- Presses the edge of a French press's filter mesh against the glass all round, following a bore that varies and isn't quite round. Its friction also keeps the raised plunger, 1.1 N, from sinking.
- Datum: mid-thickness of the carrying plate's flange, on the axis.
- Flange: 1 mm thick, outer radius 44.7 mm, with 72 holes of 2 mm at radius 42.3 mm.
- Mesh edge: upright, 0.2 mm thick, against a bore of 95 ±0.5 mm.
- Below, the mesh rises to 3.4 mm under the datum at radius 45 mm.
- The lid's skirt, radius 45.4 to 46.6 mm, stops the ring from above when the plunger is raised.
- Slides 133 mm each way in hot coffee; food contact.
- 100,000 a year.

A coil closed into a ring gives way at every point by itself, so it follows an oval bore where a stiff hoop would touch in a few places. It is made from 0.8 mm 304 wire, which springs when drawn hard.

There are 72 turns, one through each hole. The coil is 5.6 mm outside, an index of 6, which winds easily. It reaches 2.8 mm below the datum and clears the mesh's floor.

Free, the ring is 96 mm across. Inside the mesh in a 95 mm bore there is room for 94.6 mm, so it is squeezed 0.7 mm a side. That becomes 0.45 mm in the largest glass and 0.95 mm in the smallest. The holes leave the wire 1.1 mm to move inward.

The ends meet at the top of a turn, clear of the plate, where they can be tack-welded after winding. Whether friction holds the plunger up has to be tested.

CAD program (CadQuery, mm):

```python
"""Rim spring. A coil closed into a ring, in quarter turns."""

from math import cos, pi, radians, sin, tan
import cadquery as cq

glass_r = 49.5
glass_wall = 2
bore_r = glass_r - glass_wall
mesh_t = 0.2
mesh_r = bore_r + 0.2  # drawn into the glass, on which it presses
wire_d = 0.8
coil_d = 4.8
coil_count = 72
coil_lean, coil_start, coil_gap = 15, 0.25, 0.01  # the wire's lean; turns from an eye to its start, and between its ends
coil_preload = 0.5  # the spring is drawn at its free size, this far into the mesh's edge
coil_r = mesh_r - mesh_t + coil_preload - wire_d / 2 - coil_d


def slope(angle):
    return tan(radians(angle))


def coil_point(turns):
    """A point of the rim spring's wire, which passes an eye at each whole turn."""
    round_ring, round_coil = 2 * pi * turns / coil_count, 2 * pi * turns
    r = coil_r + coil_d / 2 * (1 - cos(round_coil))
    return cq.Vector(r * cos(round_ring), r * sin(round_ring), coil_d / 2 * sin(round_coil))


# Its ends meet at the top of a turn, clear of the plate, and are tack-welded there once it is wound in; drawn butted
arcs, heading = [], cq.Vector(1, slope(coil_lean), 0)
for k in range(4 * coil_count):
    start, end = coil_start + k / 4, coil_start + min((k + 1) / 4, coil_count - coil_gap)
    arcs.append(cq.Edge.makeTangentArc(coil_point(start), heading, coil_point(end)))
    heading = arcs[-1].tangentAt(1)

spring = (
    cq.Workplane(cq.Plane(origin=arcs[0].startPoint(), normal=arcs[0].tangentAt(0)))
    .circle(wire_d / 2)
    .sweep(cq.Wire.assembleEdges(arcs), transition="transformed")
)

result = spring
```
